- Joins six coils of a linear motor into three phases and brings them, a thermistor and an earth to one plug.
- Datum: the middle of the coil terminals' line on the mounting bar's back face. x is along the bar, y down.
- Bar face: x ±75, y −16 to 9. M2.5 threads at x −70, −12 and 60, y −10.5.
- Terminals: twelve 0.8 mm pins at y 0, in pairs 3 mm apart, centred at x ±12, ±36 and ±60; they stand 3 mm out of the face.
- Thermistor leads: 0.4 mm, at x −48 ± 0.8, y 0.
- Each pair of terminals, and the pair of thermistor leads, comes out through an 8 mm hole in the bar, which is anodised aluminium. Resin fills the hole to 2 mm below the face.
- Plug: six-way latching header, 2.5 mm pitch, with two locating pegs 7.2 mm ahead of its pins. Its pins must not touch the bar.
- The carriage ends at x −92.5. Next part: 12 mm behind the bar's face.
- 1.5 A a phase, 4.5 A for seconds.
- Volume: 200 a year.

Fourteen soldered leads in fixed places call for a drilled circuit board rather than loose wiring. FR4, 1.6 mm thick, lets the 3 mm terminals stand 1.4 mm proud for soldering.

- The outline is 160 × 23.5 mm. It stops level with the bar's lower edge and 1.5 mm short of its upper one.
- The board runs 13 mm past the bar's front end. The header's pins sit there, at x −77.6, so their solder joints hang in free air and not over metal. The board still ends 4.5 mm inside the carriage.
- Terminal and header holes are 1.1 mm, which gives a 0.8 mm pin 0.15 mm all round for alignment and solder. Thermistor holes are 0.7 mm.
- Two 1.7 mm holes take the header's pegs, which keep plugging force off the joints.
- Three 2.7 mm holes take the M2.5 screws.
- Bare FR4 would neither join the coils nor earth the bar, so the board carries 35 µm copper on both faces, counted in its 1.6 mm. The phase and star tracks are 2 mm wide, which warm by less than 15 K even at a steady 4.5 A. They all lie on the outer face because the back lies on metal, and keep 0.5 mm apart.
- Counted from the front, coils 1 and 4, 2 and 5, and 3 and 6 lie four poles apart, so each two are joined in series as a phase. Current enters every coil at its front terminal, and coils 4, 5 and 6 meet in the star.
- From the top, the header's pins are earth, two for the thermistor, and the three phases. The thermistor's tracks are 1.2 mm wide, which leaves 0.4 mm between its leads' pads.
- The header's holes are plated through, as its pins are soldered on the back. The earth pin's track ends at the screw hole at x −70, which is plated through to a 5 mm ring on the back, free of solder mask. The bar's designer is asked to leave a 6 mm spot round that thread free of anodising, for the ring to bear on. The other two screw holes have the same rings, so that the board lies flat.

The model, in build123d:

```python
"""Star board."""

import itertools
from build123d import *

POLE_PITCH = 18
COILS, COIL_PITCH = 6, POLE_PITCH * 4 / 3  # three coils span four poles
LEAD_PITCH = 1.6
LEAD_HOLE = 0.7
PIN_PITCH = 3
BOARD_X, BOARD_Y, BOARD_T = (-88, 72), (-14.5, 9), 1.6
BOARD_SCREW_X, BOARD_SCREW_Y, BOARD_HOLE, PAD_HOLE = (-70, -12, 60), -10.5, 2.7, 1.1
PLUG_X, PLUG_WAYS, PLUG_PITCH, PEG_AHEAD, PEG_HOLE = -77.6, 6, 2.5, 7.2, 1.7  # latching power header
FOIL_T, COPPER_W, SENSE_W, RING_D = 0.035, 2, 1.2, 5  # phase tracks, thermistor tracks and the rings round the screws


def row(count, pitch, middle=0):
    return [middle + (i - (count - 1) / 2) * pitch for i in range(count)]


def grid(*axes):
    return list(itertools.product(*[a if isinstance(a, (list, tuple)) else [a] for a in axes]))


COIL_X = row(COILS, COIL_PITCH)
PIN_X = [x for coil in COIL_X for x in row(2, PIN_PITCH, coil)]
BEAD_X = COIL_X[0] + COIL_PITCH / 2
PLUG_PINS = grid(PLUG_X, row(PLUG_WAYS, PLUG_PITCH, -PLUG_PITCH / 2))  # earth, thermistor, thermistor, U, V, W
TRACKS = [  # width and corners, on the outer face
    (COPPER_W, (PLUG_X, -7.5), (BOARD_SCREW_X[0], -7.5), (BOARD_SCREW_X[0], BOARD_SCREW_Y)),  # earth, to the bar
    (SENSE_W, (PLUG_X, -5), (BEAD_X + LEAD_PITCH / 2, -5), (BEAD_X + LEAD_PITCH / 2, 0)),
    (SENSE_W, (PLUG_X, -2.5), (BEAD_X - LEAD_PITCH / 2, -2.5), (BEAD_X - LEAD_PITCH / 2, 0)),
    (COPPER_W, (PLUG_X, 0), (PIN_X[0], 0)),  # U to coil 1
    (COPPER_W, (PIN_X[1], 0), (PIN_X[1], 2.5), (-42.5, 2.5), (-42.5, -5), (PIN_X[6], -5), (PIN_X[6], 0)),  # coil 1 to coil 4
    (COPPER_W, (PLUG_X, 2.5), (-74, 2.5), (-74, 5), (PIN_X[2], 5), (PIN_X[2], 0)),  # V to coil 2
    (COPPER_W, (PIN_X[3], 0), (PIN_X[3], -2.5), (0, -2.5), (0, 2.5), (PIN_X[8], 2.5), (PIN_X[8], 0)),  # coil 2 to coil 5
    (COPPER_W, (PLUG_X, 5), (PLUG_X, 7.5), (PIN_X[4], 7.5), (PIN_X[4], 0)),  # W to coil 3
    (COPPER_W, (PIN_X[5], 0), (PIN_X[5], 5), (PIN_X[10], 5), (PIN_X[10], 0)),  # coil 3 to coil 6
    (COPPER_W, (PIN_X[7], 0), (PIN_X[7], -2.5), (PIN_X[11], -2.5), (PIN_X[11], 0)),  # star, coils 4 and 6
    (COPPER_W, (PIN_X[9], 0), (PIN_X[9], -2.5))]  # star, coil 5

with BuildPart() as board:
    with BuildSketch():
        with Locations((sum(BOARD_X) / 2, sum(BOARD_Y) / 2)):
            Rectangle(BOARD_X[1] - BOARD_X[0], BOARD_Y[1] - BOARD_Y[0])
        with Locations(*grid(BOARD_SCREW_X, BOARD_SCREW_Y)):
            Circle(BOARD_HOLE / 2, mode=Mode.SUBTRACT)
        with Locations(*grid(PIN_X, 0), *PLUG_PINS):
            Circle(PAD_HOLE / 2, mode=Mode.SUBTRACT)
        with Locations(*grid(row(2, LEAD_PITCH, BEAD_X), 0)):
            Circle(LEAD_HOLE / 2, mode=Mode.SUBTRACT)
        with Locations(*grid(PLUG_X - PEG_AHEAD, row(2, (PLUG_WAYS - 1) * PLUG_PITCH, -PLUG_PITCH / 2))):
            Circle(PEG_HOLE / 2, mode=Mode.SUBTRACT)
    extrude(amount=BOARD_T)
    for z, tracks in ((0, []), (BOARD_T - FOIL_T, TRACKS)):  # on each face the foil is etched away round the copper
        with BuildSketch(Plane.XY.offset(z)):
            with Locations((sum(BOARD_X) / 2, sum(BOARD_Y) / 2)):
                Rectangle(BOARD_X[1] - BOARD_X[0], BOARD_Y[1] - BOARD_Y[0])
            with Locations(*grid(BOARD_SCREW_X, BOARD_SCREW_Y)):
                Circle(RING_D / 2, mode=Mode.SUBTRACT)
            with Locations(*PLUG_PINS):
                Rectangle(COPPER_W, COPPER_W, mode=Mode.SUBTRACT)
            for width, *corners in tracks:
                for (x0, y0), (x1, y1) in zip(corners, corners[1:]):
                    with Locations(((x0 + x1) / 2, (y0 + y1) / 2)):
                        Rectangle(abs(x1 - x0) + width, abs(y1 - y0) + width, mode=Mode.SUBTRACT)
        extrude(amount=FOIL_T, mode=Mode.SUBTRACT)

result = board.part
```
